- Needed: 300 a year, one per robot. It roofs the lidar slot in the base's front and carries two sensors that look for stairs.
- Datum: the floor midway between the drive wheels; x ahead, z up.
- It is fixed inside a sheet band whose lower edge is at z = 276. The band's inner face lies at x = 248.5 and y = ±248.5, front corners cut at 45 degrees, 99.1 off each side, and starts at x = 128. Band and ceiling come off forward together.
- The slot's back wall ends at z = 275, between x = 126.5 and 128.
- Sensors, 10 g each: a 12 mm nose reaches 12 below the mounting face; two M3 fixings 30 apart. The beam leaves 65 degrees from plumb.
- The lidar below reaches z = 264.
- The front castors touch the floor at x = 212. The robot is 500 wide and stops from full speed within 350.

The sensors must see an edge well before 350 mm, and across the robot's full width. Height gives reach, so they sit on top of this plate at x = 222, y = ±135. From about 269 up, the beam lands 269 × tan 65° = 577 away.

Turned outward by 12 degrees, the beams meet the floor about 570 ahead of the castors and 255 to each side, just outside the body. The noses end at 265.5, above the lidar.

The part is a flat laser-cut plate of 1.5 mm DC01. It lies 0.2 inside the band, close enough to tack. Its rear edge at x = 123 overlaps the back wall and covers the gap above it.

The holes are 14 for the noses and 3 for flush clinch studs, so no screw heads stand in the slot. Edges are brushed round; powder coat follows the welding.

The model, in build123d:

```python
"""Slot ceiling. Its underside lies at z = 0 here, and at z = 276 in the robot; x and y are the robot's."""

import math
from build123d import *

HALF, FRONT_CHAMFER, REAR_CHAMFER = 250, 100, 50
SKIRT_T = 1.5
SLOT_X, SLOT_Z, SLOT_H = 128, 236, 40
CLIFF_HOLE = 14
CLIFF_EARS = 30
CLIFF_FRONT, CLIFF_SPLAY = (222, 135), 12  # high in the lidar slot, they see the floor 570 beyond the castors; the stop from 1 m/s takes 350
SIDES = (-1, 1)  # right, left
CUT = Mode.SUBTRACT


def grid(width, height):
    return sorted({(i * width / 2, j * height / 2) for i in SIDES for j in SIDES})


def spread(places, points, z=0, flip=False):
    """The same points on each of the places."""
    return [place * Pos(x, y, z) * Rot(180 * flip, 0, 0) for place in places for x, y in points]


def plan(grow=0):
    """The eight corners of the body, from the rear end of the right flank forward and round."""
    h, front, rear = HALF + grow, *(c + grow * (2 - math.sqrt(2)) for c in (FRONT_CHAMFER, REAR_CHAMFER))
    return [(rear - h, -h), (h - front, -h), (h, front - h), (h, h - front), (h - front, h), (rear - h, h), (-h, h - rear), (-h, rear - h)]


FRONT_CLIFFS = [Pos(CLIFF_FRONT[0], s * CLIFF_FRONT[1], SLOT_Z + SLOT_H + SKIRT_T) * Rot(0, 0, s * CLIFF_SPLAY) for s in SIDES]


def holes(places, d, datum=Location(), deep=6):
    """Holes at places of the product, in a piece that stands at datum."""
    with Locations(*[datum.inverse() * (p if isinstance(p, Location) else Pos(*p, datum.position.Z)) for p in places]):
        Cylinder(d / 2, 2 * deep, mode=CUT)


def prism(points, plane, amount, mode=Mode.ADD, both=False):
    with BuildSketch(plane) as outline:
        Polygon(*points, align=None)
    extrude(outline.sketch, amount, dir=plane.z_dir, both=both, mode=mode)


datum = Pos(0, 0, SLOT_Z + SLOT_H)
with BuildPart() as ceiling:
    prism(plan(-SKIRT_T - 0.2), Plane.XY, SKIRT_T)
    split(bisect_by=Plane.YZ.offset(SLOT_X - 5))
    holes(FRONT_CLIFFS, CLIFF_HOLE, datum)
    holes(spread(FRONT_CLIFFS, grid(0, CLIFF_EARS)), 3, datum)  # flush clinch studs

result = ceiling.part
```
